One plain bearing is wanted for three slow joints of a tractor: steering pivots (four), the front axle's rocking pin (two) and the towing pin (two).

- Every housing has a 30 mm bore; the shortest is 25 mm long.
- The steel pins are 24.9 mm in diameter, and 24.5 mm at the towing pin.
- Radial load: up to 5 kN.
- On the rocking pin the housing's end stands 3.5 mm from a steel plate, and 8 kN may push it that way.
- On two steering pivots a thrust bearing 42 mm across, under 2 kN, rests on the bush's end.
- Motion: part turns, and strokes of 100 mm at the towing pin. Dirt and rain; steering and rocking joints are greased.
- 1,200 a year.

A flanged bush serves all three joints. The barrel carries the side load and the flange the end load. Phosphor bronze runs against steel pins and tolerates poor lubrication and dirt.

The barrel is 25 mm long, which fills the shortest housing. At 5 kN the pressure is 5,000 / (25 × 25) = 8 N/mm². The flange is 42 mm across, to back the whole thrust bearing. It is 3 mm thick, which leaves 0.5 mm of play before the steel plate. Between its chamfers the flange's face runs from 26 to 41 mm in diameter, so the 8 kN push spreads to about 10 N/mm² on it.

The barrel measures 30.05 mm for a press fit. The bore is 25 mm, so even if it closes by the full 0.05 mm, the 24.9 mm pins keep some play. It is turned and bored from bar in one clamping, so bore, barrel and flange run true.

CAD program (build123d, mm):

```python
"""Bush."""

import math
from build123d import *

def outline(points, radii=0):
    """A face through these corners, rounded; radii: one for all, or one for each."""
    radii = radii if isinstance(radii, (list, tuple)) else [radii] * len(points)
    face = Face(Wire.make_polygon([(x, y, 0) for x, y in points]))
    for point, radius in zip(points, radii):
        if radius:
            face = face.fillet_2d(radius, [face.vertices().sort_by_distance((*point, 0))[0]])
    return face if face.normal_at().Z > 0 else -face


def steps(start, *lengths):
    """(diameter, from, to) for each (diameter, end) along a turned piece."""
    ends = [start] + [end for _, end in lengths]
    return [(diameter, a, b) for (diameter, b), a in zip(lengths, ends)]


def contour(parts, edge=0.5, inside=False):
    """The (radius, z) corners of such steps, with a chamfer on each edge that faces an end of the piece."""
    sign, corners = -1 if inside else 1, []
    sizes = [sign * diameter for diameter, _, _ in parts]
    for k, (diameter, a, b) in enumerate(parts):
        r = diameter / 2
        first = min(edge, (sizes[k] - max(sizes[:k], default=-1e3)) / 2)
        last = min(edge, (sizes[k] - max(sizes[k + 1:], default=-1e3)) / 2)
        corners += [(r - sign * first, a), (r, a + first)] if first > 0 else [(r, a)]
        corners += [(r, b - last), (r - sign * last, b)] if last > 0 else [(r, b)]
    return [corner for corner, before in zip(corners, [None] + corners) if before is None or math.dist(corner, before) > 1e-6]


def revolved(corners, radii=0):
    with BuildPart() as part:
        with BuildSketch(Plane.XZ):
            add(outline(corners, radii))
        revolve(axis=Axis.Z)
    return part.part


PIN_D = 25
BUSH_D, BUSH_LENGTH, BUSH_FLANGE = 30, 25, (42, 3)
BUSH_STEPS, BUSH_BORE = steps(-BUSH_LENGTH, (BUSH_D + 0.05, 0), BUSH_FLANGE), steps(-BUSH_LENGTH, (PIN_D, BUSH_FLANGE[1]))
outside = BUSH_STEPS
inside = BUSH_BORE
edge = 0.5

bore = contour(inside, edge, True) if inside else [(0, outside[0][1]), (0, outside[-1][2])]

result = revolved(contour(outside, edge) + bore[::-1])
```
